Design one half of a UAV's elevator; the same piece must fit left and right. Datum: the hinge line.

It turns ±25° on a fixed 4 mm stainless rod, between two faces 481.5 mm apart. Ahead of the hinge a fixed web stands 15.5 mm away. The trailing edge lies 90 mm behind the hinge. In the middle of its length, a 4 mm thick aluminium lever enters from below and is bonded in. Its tab reaches from 8 to 36 mm behind the hinge and up to 2 mm above it.

At 40 m/s the air asks 1.1 N m about the hinge and lifts with some 42 N. A stalled actuator can put 5 N m into the lever. Temperature swings by 50 K, outdoors. We need 60 a year.

Weight behind a hinge is unwelcome, so this is a hollow wedge with 1 mm walls, sintered in PA12 in one piece with its ribs. A round nose of 12.5 mm radius on the hinge line keeps the gap to the web at 3 mm at every angle.

The lever brings in all the torque at one place. There the inside is solid over 12 mm, with a 4.3 mm slot for the tab. Two ribs and the 3 mm end walls support the skin. All have a 4.4 mm bore and run straight on the rod, since nylon on stainless steel needs no bushes.

Nylon grows by about 2.6 mm over this length in 50 K. The body is 475.5 mm long with a 1 mm thrust boss at each end, which leaves 4 mm of play. Funnels in the bosses find the rod. A 7 mm hole through ribs and ends lets the loose powder out.

CAD program (CadQuery, mm):

```python
"""Elevator."""

from math import acos, cos, sin
import cadquery as cq

LEVER = 4
BRACKET = 3
HINGE_BORE = 4.4
SURFACE_WALL = 1.0
END_GAP, END_BOSS = 3, (9, 1)  # room for the nylon to grow at each end of a surface, and the boss that it bears on
STAB_X = 483
ELEVATOR_Y, ELEVATOR_R = -90, 12.5
ELEVATOR_LENGTH = STAB_X - BRACKET / 2 - 2 * END_GAP

HORN_TAB, HORN_TOP = (8, 36), 2


def hull(plane, ra, b, rb):
    """Two circles, at the origin and at b along the plane's x, and the tangents that join them."""
    lean = acos((ra - rb) / b)
    c, s = cos(lean), sin(lean)
    return (
        plane.moveTo(ra * c, ra * s)
        .threePointArc((-ra, 0), (ra * c, -ra * s))
        .lineTo(b + rb * c, -rb * s)
        .threePointArc((b + rb, 0), (b + rb * c, rb * s))
        .close()
    )


def length_of(x0, x1, radius, chord, wall=0.0):
    """A round nose on the hinge line and a straight run to the trailing edge; with wall, the room inside."""
    share = 1 - wall / (radius - 1)
    plane = cq.Workplane("YZ", origin=(x0, 0, 0))
    return hull(plane, radius - wall, (chord - 1) * share, 1).extrude(x1 - x0)


def control_surface(ends, radius, chord, horn, bays=4):
    """A hollow flap about X, with ribs that bear on the hinge rod and a slot for the horn."""
    length = ends[1] - ends[0]
    middles = [ends[0] + length * k / bays for k in range(1, bays)]
    ribs = [(x - 0.8, x + 0.8) for x in middles if abs(x - horn) > 40]
    walls = sorted([(ends[0], ends[0] + 3), *ribs, (horn - 6, horn + 6), (ends[1] - 3, ends[1])])

    surface = length_of(*ends, radius, chord)
    for a, b in zip(walls, walls[1:]):
        surface = surface.cut(length_of(a[1], b[0], radius, chord, SURFACE_WALL))

    bore = cq.Workplane("YZ", origin=(ends[0] - 1, 0, 0)).circle(HINGE_BORE / 2).extrude(length + 2)
    slot = cq.Workplane("XY", origin=(horn, sum(HORN_TAB) / 2, -20)).box(
        LEVER + 0.3, HORN_TAB[1] - HORN_TAB[0] + 0.3, HORN_TOP + 20, centered=(True, True, False)
    )
    return surface.cut(bore).cut(slot)


def end_bosses(surface, half):
    """The thrust boss at each end of a surface, with a funnel that finds the rod."""
    d, height = END_BOSS
    boss = cq.Workplane("YZ", origin=(half, 0, 0)).circle(d / 2).extrude(height)
    funnel = cq.Workplane(
        obj=cq.Solid.makeCone(
            HINGE_BORE / 2, HINGE_BORE / 2 + 1.2, 1.2,
            pnt=cq.Vector(half + height - 1.2, 0, 0), dir=cq.Vector(1, 0, 0),
        )
    )
    surface = surface.union(boss).union(boss.mirror("YZ"))
    return surface.cut(funnel).cut(funnel.mirror("YZ"))


half = ELEVATOR_LENGTH / 2
surface = control_surface((-half, half), ELEVATOR_R, -ELEVATOR_Y, 0)
surface = end_bosses(surface, half)
result = surface.cut(
    cq.Workplane("YZ", origin=(-half - 1, 44, 0)).circle(7 / 2).extrude(ELEVATOR_LENGTH + 2)
)
```
